Six times a year we need a hollow belt wheel that turns a long drive tube inside a robot's forearm.

Datum is the rear face of the belt track, with plus toward the wrist. The belt is HTD 8M, 12 mm wide, running from 2 to 14, and the wheel needs 42 teeth. Two thin ball bearings, 60 x 78 x 10, go on it. One from -11.5 to -1.5, in a fixed plate, carries our wheel. One from 20.5 to 30.5 carries another wheel outside ours, which starts at 17.5 and has a 62.2 mm bore from 33.5 on.

The drive tube, which is also held at its far end, starts at 73.5; its near end is ground to 49.8 mm outside, over 38 mm, with a 42 mm bore. After assembly a shaft with 42 mm bearings on it is pushed in blind from the rear, through our wheel into the tube.

Peak torque is 37 N m, at 2,000 rpm, running dry.

Everything here is concentric, so it is one piece, turned from 42CrMo4 hollow bar, with the 42 belt grooves milled afterwards. The track is 16 mm wide and 105.6 mm across the tips. Plain grooves would meet the tips in sharp edges, which cut into the roots of the belt's teeth. So they are milled with a standard HTD 8M form cutter, which rounds each edge to about 0.8 mm.

A 59.97 mm journal on each side of the track takes a bearing. The middle of the fixed one lies 14.5 mm from the belt's, which keeps the belt's lever on it short. Thin bearings lose their clearance if pressed on; these slip on with retaining compound, each against a 65 mm shoulder.

Beyond the second bearing a 58 mm sleeve runs inside the other wheel's 62.2 mm bore with 2.1 mm clear all round. It ends in a socket of 49.76 mm, 36 mm deep, shrunk on the tube. With 0.04 mm interference the pressure is about 13 MPa, which holds 0.12 x 13 x π x 49.8² x 36 / 2 = 220 N m, six times the peak.

The bore is 48 mm at the rear and narrows in a cone to 42.2 mm just before the tube. The 42 mm bearings centre themselves there, where nobody can see them. But the shrunk socket narrows the tube's 42 mm bore by 2 x 13 x 49.8² x 42 / (210,000 x (49.8² - 42²)) = 0.018 mm, so they could jam in it. After shrinking, the tube's first 40 mm is therefore honed to at least 42.02 mm and washed out, before the shaft goes in. The hone enters through the wheel, whose 42.2 mm throat lets it pass. Journals and socket are ground.

The part in CadQuery (millimetres):

```python
"""A5 wheel."""

import cadquery as cq

TIGHT = 0.04  # interference of shrunk seats
LEAD_IN = 0.6
WHEEL_TEETH = 42
WHEEL_OD = 105.6
TOOTH_W = 16
GROOVE = (5.4, 3.5)
TIP_ROUND, FLOOR_ROUND = 0.8, 2.5  # of a groove
A5_SOCKET, SOCKET_L = 73.5, 36  # where the tube starts in its wheel
A5_TUBE = (50, 4, 1344)  # diameter, wall, length
TUBE_GRIND = 0.2
THIN_JOURNAL = 59.97  # the thin 61812 bearings keep their clearance: they slip in, with retaining compound


def steps(z, *lands):
    """A turned contour (r, z) from z on, through lands of (diameter, length)."""
    points = []
    for d, length in lands:
        points += [(d / 2, z), (d / 2, z + length)]
        z += length
    return points


A5_SEAT = A5_TUBE[0] - TUBE_GRIND
END = A5_SOCKET + SOCKET_L

outer = steps(-11.5, (THIN_JOURNAL, 10), (65, 1.5), (WHEEL_OD, TOOTH_W), (65, 4.5), (THIN_JOURNAL, 10), (58, END - 30.5))
# its funnel leads the A6 shaft's bearings into the tube, which is honed there to at least 42.02 once it is shrunk in
inner = steps(-11.5, (48, A5_SOCKET - 0.5)) + steps(A5_SOCKET - 3, (42.2, 3), (A5_SEAT - TIGHT, SOCKET_L))

# corners (r, z) with a lead-in
corners = [
    (THIN_JOURNAL / 2, -11.5),
    (WHEEL_OD / 2, 0),
    (WHEEL_OD / 2, TOOTH_W),
    (65 / 2, TOOTH_W + 4.5),
    (58 / 2, END),
    (48 / 2, -11.5),
    (42.2 / 2, A5_SOCKET),
    ((A5_SEAT - TIGHT) / 2, END),
]

wheel = (
    cq.Workplane("XZ")
    .polyline(outer + inner[::-1])
    .close()
    .revolve(360, (0, 0, 0), (0, 1, 0))
    .edges("%CIRCLE")
    .filter(lambda e: any(abs(e.radius() - r) < 0.01 and abs(e.Center().z - z) < 0.01 for r, z in corners))
    .chamfer(LEAD_IN)
)

half, lip, low = GROOVE[0] / 2, GROOVE[0] / 2 + 1, -0.1  # the tip circle has fallen by 0.1 where the rounds end
floor = -GROOVE[1]

# the grooves open in rounds, which spare the roots of the belt's teeth
groove = (
    cq.Workplane("XY")
    .moveTo(low, -lip)
    .lineTo(low, -half - TIP_ROUND)
    .tangentArcPoint((low - TIP_ROUND, -half), relative=False)
    .lineTo(floor + FLOOR_ROUND, -half)
    .tangentArcPoint((floor, -half + FLOOR_ROUND), relative=False)
    .lineTo(floor, half - FLOOR_ROUND)
    .tangentArcPoint((floor + FLOOR_ROUND, half), relative=False)
    .lineTo(low - TIP_ROUND, half)
    .tangentArcPoint((low, half + TIP_ROUND), relative=False)
    .lineTo(low, lip)
    .lineTo(2, lip)
    .lineTo(2, -lip)
    .close()
    .extrude(TOOTH_W)
)
grooves = (
    cq.Workplane("XY")
    .polarArray(WHEEL_OD / 2, 0, 360, WHEEL_TEETH)
    .eachpoint(lambda loc: groove.val().moved(loc))
)

result = wheel.cut(grooves)
```
